The barrel of a miniature double-acting cylinder. Heights are from its lower end.

- Duty: at least 135 N of push at 30 bar; 40 bar at most on either side of the piston.
- Piston: its lands span 5.5 mm, with a sliding O-ring 2.1 to 3.4 mm above its lower face. That face travels from 0 to 11.3 mm.
- Below: a gland cup screws on until its floor meets the barrel's end. Its bore is 9.5 mm for the first 0.3 mm from the floor, then a 10.1 mm relief up to 1.1 mm, then M10 x 0.5 from 1.1 to 3.0 mm, then a plain 10.1 mm for a static O-ring of 0.5 mm cord.
- Above: a cap seats at 21.3 mm and is welded on. Its spigot is 8.15 mm across and 2.4 mm long.
- The welding heat must not reach the surface that the piston runs on.
- The gland comes off for new seals. 1,000 a year.

At 3 N/mm², 135 N needs a bore of at least 7.6 mm. I take 8 mm, which gives 151 N. With 10 mm outside, for the M10 thread, that leaves a 1 mm wall, and 0.7 mm under the grooves. Hoop stress there at 40 bar, on the mean diameter, is 4 × 8.7 / (2 × 0.7) = 25 MPa, low for stainless 304.

The barrel is turned from tube, then honed right through, which both open ends allow. The lower mouth opens to 8.5 mm over 0.7 mm, so the piston seal slides in uncut and, at the bottom of its travel, still sits 1.4 mm inside the honed bore.

The top 4 mm is relieved to 8.2 mm for the cap's spigot. The piston's lands stop 4.5 mm short of the weld.

Outside, a 9.4 mm pilot finds the gland before the thread does. Behind the thread, a groove of 9.4 mm root squeezes the static ring by 30%. A shallow groove marks off the welded rim.

The model, in build123d:

```python
"""Barrel."""

from build123d import *

SEAL_LEAD = 0.2  # height of the chamfer between the honed bore and the relief
BARREL_D = 10
BORE = 8
CAP_Z = 36.2
SEAM_AT, SEAM_W, SEAM_ROOT = 1.1, 0.5, 9.6  # the groove that sets off the barrel's welded rim
BARREL_Z = 14.9
GLAND_SEAL_AT = 3.1
GLAND_SEAL_W = 0.8
GLAND_SEAL_ROOT = 9.4
BARREL_PILOT, BARREL_PILOT_L, BARREL_MOUTH, BARREL_LEAD, BARREL_RELIEF, BARREL_RELIEF_L = 9.4, 0.8, 8.5, 0.7, 8.2, 4


def half_section(points):
    """The section of a turned piece, from (radius, z) points."""
    with BuildSketch(Plane.XZ) as section:
        Polygon(*points, align=None)
    return section.sketch


def groove(outer, root, start, width):
    return [(outer / 2, start), (root / 2, start), (root / 2, start + width), (outer / 2, start + width)]


BARREL_L = CAP_Z - BARREL_Z
BARREL_THREAD_AT, HONED_TO = BARREL_PILOT_L + (BARREL_D - BARREL_PILOT) / 2, BARREL_L - BARREL_RELIEF_L

r, pilot, relief = BARREL_D / 2, BARREL_PILOT / 2, BARREL_RELIEF / 2
with BuildPart() as barrel:
    revolve(half_section([
        (BARREL_MOUTH / 2, 0), (pilot, 0), (pilot, BARREL_PILOT_L), (r, BARREL_THREAD_AT),
        *groove(BARREL_D, GLAND_SEAL_ROOT, GLAND_SEAL_AT, GLAND_SEAL_W), *groove(BARREL_D, SEAM_ROOT, BARREL_L - SEAM_AT - SEAM_W, SEAM_W),
        (r, BARREL_L), (relief, BARREL_L), (relief, HONED_TO + SEAL_LEAD), (BORE / 2, HONED_TO), (BORE / 2, BARREL_LEAD)]))

result = barrel.part
```
